- Carries the magnet ring of a frameless motor on its steel shaft and passes on the torque: 0.35 N m rms, 1.1 N m peak, at up to 3,700 rpm.
- Datum: the front face of the rear bearing's inner ring. The front bearing's inner ring begins 22 mm further on. The hub also keeps these two rings apart.
- Inner rings are about 7 mm across at the rear and 7.5 mm in front; their shields lie 0.3 mm below the faces. Nothing may rub on the outer rings.
- Shaft: ground to 4.515 mm from 1.5 to 13.7 mm, knurled to 4.59 mm from 14 to 22 mm.
- Magnet ring: 33 mm bore, 41.8 mm outside, 14 mm long, starting at 3.5 mm. It is slid on from the rear and glued.
- Low inertia is wanted. Inside a vented motor at up to 80 °C.
- Four a year.

Concentricity matters most here, since the magnets run in a small air gap at 3,700 rpm. I turn the hub from 6061 bar and cut the magnet seat and the shaft bore in one chucking.

The 4.5 mm bore presses on the ground part of the shaft, which centres it, and on the knurl, which drives it. The magnet seat is 32.97 mm, leaving 0.03 mm for glue, and a 36 mm flange 1.5 mm thick stops the ring at its front.

Both ends narrow to touch only the bearings' inner rings: a 7 mm step 0.5 mm high at the rear and an 8 mm nose 3 mm long in front. Overall length is the 22 mm between the rings.

Six 8.5 mm holes on a 10.5 mm radius take out weight. They leave 2 mm between neighbours and 1.7 mm under the magnet seat. The holes are milled afterwards and the edges tumbled.

The part in CadQuery (millimetres):

```python
"""Rotor hub. z runs along the shaft toward the front; the datum, the rear inner ring's front face, lies at z = 45."""

import cadquery as cq

LEAD_IN = 0.3
STACK = 10
ROTOR_BORE = 33
ROTOR_L = 14
STACK_Z = 60.5
CASE_FLOOR = 67
COVER_BOSS = 45
HUB_BORE = 4.5
HUB_HOLE_D, HUB_HOLE_R = 8.5, 10.5

ROTOR_Z = STACK_Z - (STACK + ROTOR_L) / 2


def lead_in(r, z, along, out=1):
    """A chamfered corner at (r, z): first the point on the face, then the one on the round; along is the way into the piece."""
    return [(r + out * LEAD_IN, z), (r, z + along * LEAD_IN)]


HUB_OUTSIDE = [
    (3.5, COVER_BOSS),
    (3.5, COVER_BOSS + 0.5),
    (6, COVER_BOSS + 0.5),
    (6, ROTOR_Z),
    *lead_in((ROTOR_BORE - 0.03) / 2, ROTOR_Z, 1, -1),
    ((ROTOR_BORE - 0.03) / 2, ROTOR_Z + ROTOR_L),
    (18, ROTOR_Z + ROTOR_L),
    (18, ROTOR_Z + ROTOR_L + 1.5),
    (4, ROTOR_Z + ROTOR_L + 1.5),
    (4, CASE_FLOOR),
]


def bored(outside, d):
    return [*outside, (d / 2, outside[-1][1]), (d / 2, outside[0][1])]


def make_rotor_hub():
    return (
        cq.Workplane("XZ")
        .polyline(bored(HUB_OUTSIDE, HUB_BORE))
        .close()
        .revolve(360, (0, 0), (0, 1))
        .faces(">Z")
        .workplane(origin=(0, 0, CASE_FLOOR))
        .polarArray(HUB_HOLE_R, 0, 360, 6)
        .hole(HUB_HOLE_D)
    )


result = make_rotor_hub()
```
